This guard travels with the handle of a tomato slicer and keeps the pushing hand from sliding into the blades beside the handle's arm. 8,000 a year are needed.

Datum: underside of the arm z = 0, arm centreline y = 0, x rearward; mm. The arm is 19 wide and 19.5 high, with M4 threads in its underside at (9.5, 0) and (86, 0). The carriage plate ends at x = −13, level with the arm's underside. The board's top is at z = −5, and everything under the arm, screw heads included, must pass over it with at least 1 to spare.

The gap to close is on the +y side of the arm. At the end of the stroke the blade holder's face stands there: it runs at 30° to x, 12.5 behind a parallel line through (−41, 10). Its opening reaches up to z = 68.5 and, along that line, 137.5 rearward from the same point; the blades in it are bare for the first 109.5. A knuckle may press with 20 N. Juice and water get everywhere.

A floor to screw on and a wall to stop the hand make one bent piece: 1.5 mm 5052 aluminium, blanked, bent at 90° and anodised.

The wall runs parallel to the blade holder, so it can come close along its whole length. At the end of the stroke it stands 1.6 mm short of the holder's face. It is 91 mm long, starts just beside the arm, and rises to z = 65, near the top of the opening.

The floor lies under the arm and widens to reach both screws, which are 76.5 mm apart. Sheet and a 2.2 mm button head take 3.7 mm of the 5 mm above the board, leaving 1.3 mm.

A 20 N press near the top bends the wall's foot to about 20 × 60/34 = 35 MPa, well within the sheet's strength. The inside bend radius is 2 mm, more than the sheet's thickness, so it does not crack.

CAD program (CadQuery, mm):

```python
"""Small shield.

x runs along the bend, the floor lies toward -y, and z = 0 is the floor's underside.
From the brief's datum this origin is at (-5, 10.5, -1.5), turned 30 degrees about z.
SMALL, BOARD_TOP and GUIDE_TOP count z from the bench, 90.5 below the arm's underside.
"""

import cadquery as cq

CLEAR = {4: 4.5, 5: 5.5, 6: 6.6}  # clearance holes
BLADE_ANGLE = 30
BOARD_TOP = 85.5
GUIDE_T = 5
GUIDE_TOP = BOARD_TOP + GUIDE_T
SMALL_SCREWS = [(9.5, 0), (86, 0)]
SHEET_T = 1.5
SMALL_L, SMALL_H, SMALL_R = 91, 63, 2
SMALL = cq.Location((-5, 10.5, GUIDE_TOP - SHEET_T), (0, 0, 1), BLADE_ANGLE)
SMALL_FLOOR = [(0, 0, 0), (0, -19.5, 3), (78, -65.5, 5), (SMALL_L, -5, 3), (SMALL_L, 0, 0)]
SMALL_WALL = [(0, 0, 0), (SMALL_L, 0, 0), (SMALL_L, SMALL_H, 2), (0, SMALL_H, 4)]
SMALL_HOLES = [(SMALL.inverse * cq.Location((x, y, 0))).toTuple()[0][:2] for x, y in SMALL_SCREWS]


def plate(corners):
    """A flat sheet from corners (x, y, radius)."""
    body = cq.Workplane("XY").polyline([c[:2] for c in corners]).close().extrude(SHEET_T)
    for x, y, r in corners:
        if r > 0:
            corner = cq.selectors.NearestToPointSelector((x, y, SHEET_T / 2))
            body = body.edges("|Z").edges(corner).fillet(r)
    return body


flat = SMALL_FLOOR
holes = SMALL_HOLES
d = CLEAR[4]
radius = SMALL_R
angle = 90
flange = SMALL_WALL

axis_z = radius + SHEET_T
floor = plate(flat).faces(">Z").workplane(origin=(0, 0, 0)).pushPoints(holes).hole(d)
bend = (
    cq.Workplane("XZ")
    .rect(flange[1][0], SHEET_T, centered=False)
    .revolve(angle, (0, axis_z, 0), (1, axis_z, 0))
)
wall = plate(flange).rotate((0, 0, axis_z), (1, 0, axis_z), angle)

result = floor.union(bend).union(wall)
```
